- A wire bundle, 10 mm thick, enters a steel guard sleeve inside a spinning drive tube. This piece lines the mouth, so that no wire meets a steel edge.
- Guard sleeve: end turned to 21.46 mm over 8 mm, bore 19 mm.
- Drive tube: bore 26 mm, its end flush with the sleeve's end, up to 3,070 rpm. No contact allowed.
- Datum: that common end. A tie holds the bundle on the axis 15 mm outside it. The tie's steel bracket reaches in across the mouth, 6.25 mm outside the datum.
- The sleeve twists ±170° against the tied bundle, so the wires rub at the mouth.
- It must stay on without a fastener and go on by hand tools.
- Yearly need: 400.

Wires rub here at every roll of the forearm, so the mouth should be smooth and slippery. Acetal is both, holds a press fit, and turns cleanly from 25 mm rod; a mould isn't worth it for 400 a year.

The bush slips 7 mm over the sleeve. Its bore of 21.15 mm is 0.31 mm under the steel. A grip of 0.09 mm would hold it only while it is cool. Acetal grows about 0.1 mm per metre and kelvin more than steel, or 0.002 mm per kelvin here, so some 42 K of warming would free so light a grip, and creep would do it sooner. Servo motors work close by, so it can get that warm. Creep may take half of the 0.31 mm in time, and the rest still lasts for some 70 K. The full grip stretches the acetal by 1.5%, which it bears, and a soft mallet still drives the bush on. Outside it measures 24 mm, or 24.3 mm once stretched so far, and so runs 0.85 mm clear of the spinning tube all round.

A lip stands 3 mm beyond the common end. Its 18.5 mm opening is a little smaller than the sleeve's bore, so it covers the steel edge. A wire that sags outward lies on the lip before it can reach the tube's rim. The lip's edges are chamfered 0.4 mm, and 12 mm remain to the tie, but only 3.25 mm to its bracket.

The part in build123d (millimetres):

```python
"""Sleeve bush. The common end of sleeve and tube lies at z = -321, and the lip points toward -z."""

import math
from dataclasses import dataclass
from build123d import *

@dataclass
class Turned:
    """A turned shape along z. Outside and inside are steps (diameter, up to z) from start; outer corners are chamfered, but not at grooves."""
    start: float
    outside: list
    inside: list = ()
    edge: float = 0.5

    def side(self, steps, way):
        points, z = [], self.start
        grooves = [n for n in range(1, len(steps) - 1) if steps[n - 1][0] == steps[n + 1][0] > steps[n][0] and way > 0]
        for k, (d, end) in enumerate(steps):
            r = d / 2
            rise = [way * (d - steps[n][0]) / 2 if 0 <= n < len(steps) else math.inf for n in (k - 1, k + 1)]
            first, last = (self.edge * (step >= self.edge + 0.2 and n not in grooves) for step, n in zip(rise, (k - 1, k + 1)))
            points += [(r - way * first, z), (r, z + first), (r, end - last), (r - way * last, end)]
            z = end
        return list(dict.fromkeys(points))

    @property
    def end(self):
        return self.outside[-1][1]

    @property
    def outer(self):
        return self.side(self.outside, 1)

    @property
    def inner(self):
        return self.side(self.inside, -1) if self.inside else [(0, self.start), (0, self.end)]


def turn(shape, mode=Mode.ADD):
    with BuildSketch(Plane.XZ) as section:
        Polygon(*shape.outer, *shape.inner[::-1], align=None)
    revolve(section.sketch, Axis.Z, mode=mode)


ELBOW_BACK = 142
J4_SEAT = -148
ROLL_SLEEVE_BORE = 19
ROLL_SLEEVE_SEAT = 21.5
BULKHEAD_THICK = 8
BULKHEAD_BACK = J4_SEAT - ELBOW_BACK - BULKHEAD_THICK
TUBE_START = BULKHEAD_BACK - 23
SLEEVE_BUSH = Turned(TUBE_START - 3, [(24, TUBE_START + 7)], [(ROLL_SLEEVE_BORE - 0.5, TUBE_START), (ROLL_SLEEVE_SEAT - 0.35, TUBE_START + 7)], 0.4)  # keeps the wires off the turning steel edge, and is tight enough to grip when warm

with BuildPart() as bush:
    turn(SLEEVE_BUSH)

result = bush.part
```
